A 100 g battery is strapped to the flat roof of a small quadcopter. It slides on bare metal, and it must not rest on the screw heads. Design what goes between.

From the craft's centre, x left, y to the tail, in mm: the heads are 5.7 across and 1.65 high, at (±6.25, −31.5) and (±13.5, 19.5). The roof is 20 wide from y −18.5 to 12. A cable tie, 1.8 wide and 0.8 thick, crosses it from (5.2, 9.2) to (8.8, 17.4). The roof's front half has two windows, with corners (±1, −9.5), (±7.3, −20) and (±7.3, −9.5), and a 2.2 hole at (0, −22.5); leave them open.

A crash can press the battery down with 200 N. Outdoor use, dry. 100 a year, with no tool to pay for.

EPDM rubber grips the battery and stands outdoor use. Sheet 2 mm thick puts the battery 0.35 mm above the screw heads. The pad keeps about 840 mm², so 200 N presses it with only 0.24 MPa and the gap should last; a trial has to confirm it.

The outline is 19 mm wide and 51.5 mm long, from y −27.5 to 24. That stays inside the 20 mm roof and leaves 1.15 mm to the heads in front and at the sides.

A notch in the left edge, 12 mm long and reaching in to x 3.3, clears the cable tie, so that the battery doesn't press on it. The windows and the hole repeat the roof's.

Everything is a flat outline, so a laser cuts it from adhesive-backed sheet without a tool.

The part in FreeCAD (millimetres):

```python
"""Battery pad."""

import FreeCAD as App
import Part
from FreeCAD import Vector

M2_HOLE = 2.2
WINDOW_R = 1.2
TOP_SIDE_WINDOWS = [[(1.5, 38), (8.3, 38), (8.3, 48.5)], [(1, -9.5), (7.3, -20), (7.3, -9.5)]]
TOP_HOLE_Y = -22.5
PAD_T, PAD_X, PAD_Y = 2, 9.5, (-27.5, 24)  # the battery's pad stands above the screw heads
PAD_NOTCH_X, PAD_NOTCH_Y = 3.3, (7.5, 19.5)  # round the lead's tie


def outline(corners, radius):
    """A polygon with rounded corners, as thick as the pad."""
    points = [Vector(x, y, 0) for x, y in corners]
    shape = Part.Face(Part.makePolygon(points + points[:1])).extrude(Vector(0, 0, PAD_T))
    upright = [e for e in shape.Edges if abs(e.CenterOfMass.z - PAD_T / 2) < 1e-4]
    return shape.makeFillet(radius, upright)


def flipped(corners):
    return [(-x, y) for x, y in corners]


def pad_outline():
    (front, rear), (notch_from, notch_to) = PAD_Y, PAD_NOTCH_Y
    return outline([(-PAD_X, front), (PAD_X, front), (PAD_X, notch_from), (PAD_NOTCH_X, notch_from), (PAD_NOTCH_X, notch_to), (PAD_X, notch_to),
                    (PAD_X, rear), (-PAD_X, rear)], 1.5)


def pad_windows():
    """They lie over the top plate's."""
    windows = [outline(w, WINDOW_R) for w in (TOP_SIDE_WINDOWS[1], flipped(TOP_SIDE_WINDOWS[1]))]
    windows.append(Part.makeCylinder(M2_HOLE / 2, PAD_T, Vector(0, TOP_HOLE_Y, 0)))
    return windows


pad = pad_outline().cut(pad_windows())

result = pad
Part.show(result)
```
